Radio noise must not leave a small metal transceiver housing through the seam under its lid. Design the seal.

Datum: x from the nose, in mm. The lid has a spigot 0.45 deep to fit the seal round: 12.3 wide from x 18.65 to 30.25, then 15.6 wide to x 64.75, with corners of about 0.8 radius. The housing's wall stands 0.75 outside the spigot, and the floor is 0.65 below the lid. At the front two gaps 3.1 wide, centred 3.125 each side of the middle, break both wall and floor: the optics' round sleeves, 2.9 across, pass there with their tops 0.9 below the lid, and tongues on the lid fill the gaps only up to x 17.8. At the rear the wall is open over a width of 14.3, and the floor there is a bare metal band on the circuit board, 13.3 wide, which the seal should also hold down. The lid is thin and has only two screws, so keep the total push to about 40 N. The seal must stay on the spigot while the lid is turned over and fitted. 0 to 70 °C; 50,000 a year.

A stepped outline with tight corners would waste most of a die-cut sheet, and cord would need a joint that could leak. I transfer mould a closed ring in conductive silicone, 35 Shore A, parted at half the bead's height so the flash stays off the sealing bands.

The section is an oval, 0.55 wide and 0.9 high. In the 0.65 space it is squeezed 28%. Its area is 0.43 mm² and the space offers 0.75 x 0.65 = 0.49, so the rubber has somewhere to go and the lid can still close on metal.

At the two front gaps this section alone does not seal. With no floor there, the 0.9 bead by itself only just touches the tops of the sleeves, is not squeezed, and leaves the corners beside them open. So the ring has a lobe under its front run at each gap: 3.1 wide, 0.5 thick, reaching 1.8 below the lid, and hollowed 2.9 across from 1.1 below the lid, so that it is squeezed 0.2 on the sleeve. At the lobe's tips the slit beside the sleeve is down to about 0.2. Their outer corners are cut back 0.15, to find the gap as the lid comes down.

The ring's inner face follows the spigot's outline exactly, so it has no stretch to grip with and by itself can drop off when the lid is turned over. A tighter ring would pull away from the outline's two inner corners, so this one is fixed to the spigot with neutral-cure silicone adhesive: a dab at each of the eight corners and one midway along each of the two long sides. That leaves no free run over about 17 mm; with much longer ones the soft bead would sag below the spigot and be pinched. Each dab is 1 mm long but only 0.2 high, low on the spigot's side, to stay clear of the sealing bands. The soft grade and narrow section should keep the push near 30 N over about 122 mm of length, to be tested.

The model, in FreeCAD, is the oval ring with its two lobes; the adhesive goes on when the ring is fitted, and isn't drawn:

```python
"""EMI gasket. An oval bead that closes the seam round optics and board, with lobes over the optics' sleeves, and presses the board on its seat; z = 0 is the bead's middle."""

import math

import FreeCAD as App
import Part
from FreeCAD import Vector

ROOM_R = 0.8
CLOSE = 0.05
BAY_END = 12.6
SADDLES = [(BAY_END, 14.4), (16.4, 18.6)]
OPTICS_W = 12.4
BOARD_ROOM_X = 30.2
BOARD_ROOM_W = 15.7
REAR_WALL = 64.8
BEAD_W = 0.55
BEAD_H = 0.9
PORT_PITCH = 6.25
SLEEVE_D = 2.9
LOBE_W = 3.1
LOBE_T = 0.5
LOBE_DEPTH = 1.8  # from the lid, so from the bead's top, like the hollow's
HOLLOW_DEPTH = 1.1
LOBE_LEAD = 0.15


def room_plan(grow=0):
    """The plan of the room for optics and board, larger by grow all round."""
    x0 = SADDLES[1][1] - grow
    x1 = BOARD_ROOM_X - grow
    x2 = REAR_WALL + grow
    optics_y = OPTICS_W / 2 + grow
    board_y = BOARD_ROOM_W / 2 + grow
    outer_r = ROOM_R + grow
    inner_r = ROOM_R - grow
    corners = [
        (Vector(x0, -optics_y, 0), outer_r),
        (Vector(x1, -optics_y, 0), inner_r),
        (Vector(x1, -board_y, 0), outer_r),
        (Vector(x2, -board_y, 0), outer_r),
        (Vector(x2, board_y, 0), outer_r),
        (Vector(x1, board_y, 0), outer_r),
        (Vector(x1, optics_y, 0), inner_r),
        (Vector(x0, optics_y, 0), outer_r),
    ]
    arcs = []
    for i, (corner, r) in enumerate(corners):
        back = (corners[i - 1][0] - corner).normalize()
        ahead = (corners[(i + 1) % len(corners)][0] - corner).normalize()
        middle = corner + (back + ahead) * (r * (1 - math.sqrt(0.5)))
        arcs.append(Part.Arc(corner + back * r, middle, corner + ahead * r))
    edges = []
    for i, arc in enumerate(arcs):
        edges.append(Part.LineSegment(arcs[i - 1].EndPoint, arc.StartPoint).toShape())
        edges.append(arc.toShape())
    return Part.Wire(edges)


# at its free height; dabs of silicone adhesive hold it on the cover's spigot
path = room_plan(BEAD_W / 2 - CLOSE)
start = path.Edges[0].Vertexes[0].Point  # on the front run, which goes along y
r = BEAD_W / 2
h = (BEAD_H - BEAD_W) / 2
a = start + Vector(-r, 0, -h)
b = start + Vector(-r, 0, h)
c = start + Vector(r, 0, h)
d = start + Vector(r, 0, -h)
profile = Part.Wire([
    Part.LineSegment(a, b).toShape(),
    Part.Arc(b, start + Vector(0, 0, BEAD_H / 2), c).toShape(),
    Part.LineSegment(c, d).toShape(),
    Part.Arc(d, start + Vector(0, 0, -BEAD_H / 2), a).toShape(),
])
gasket = path.makePipeShell([profile], True, False)

# lobes under the front run, which fill the gaps over the optics' sleeves
front_x = SADDLES[1][1] + CLOSE - BEAD_W / 2
lobe_x = front_x - LOBE_T / 2
lobe_z = BEAD_H / 2 - LOBE_DEPTH
for y in (-PORT_PITCH / 2, PORT_PITCH / 2):
    outline = Part.makePolygon([
        Vector(lobe_x, y - LOBE_W / 2, 0),
        Vector(lobe_x, y - LOBE_W / 2, lobe_z + LOBE_LEAD),
        Vector(lobe_x, y - LOBE_W / 2 + LOBE_LEAD, lobe_z),
        Vector(lobe_x, y + LOBE_W / 2 - LOBE_LEAD, lobe_z),
        Vector(lobe_x, y + LOBE_W / 2, lobe_z + LOBE_LEAD),
        Vector(lobe_x, y + LOBE_W / 2, 0),
        Vector(lobe_x, y - LOBE_W / 2, 0),
    ])
    lobe = Part.Face(outline).extrude(Vector(LOBE_T, 0, 0))
    hollow = Part.makeCylinder(
        SLEEVE_D / 2,
        2 * BEAD_W,
        Vector(front_x - BEAD_W, y, BEAD_H / 2 - HOLLOW_DEPTH - SLEEVE_D / 2),
        Vector(1, 0, 0),
    )
    gasket = gasket.fuse(lobe.cut(hollow))

result = gasket
Part.show(result)
```
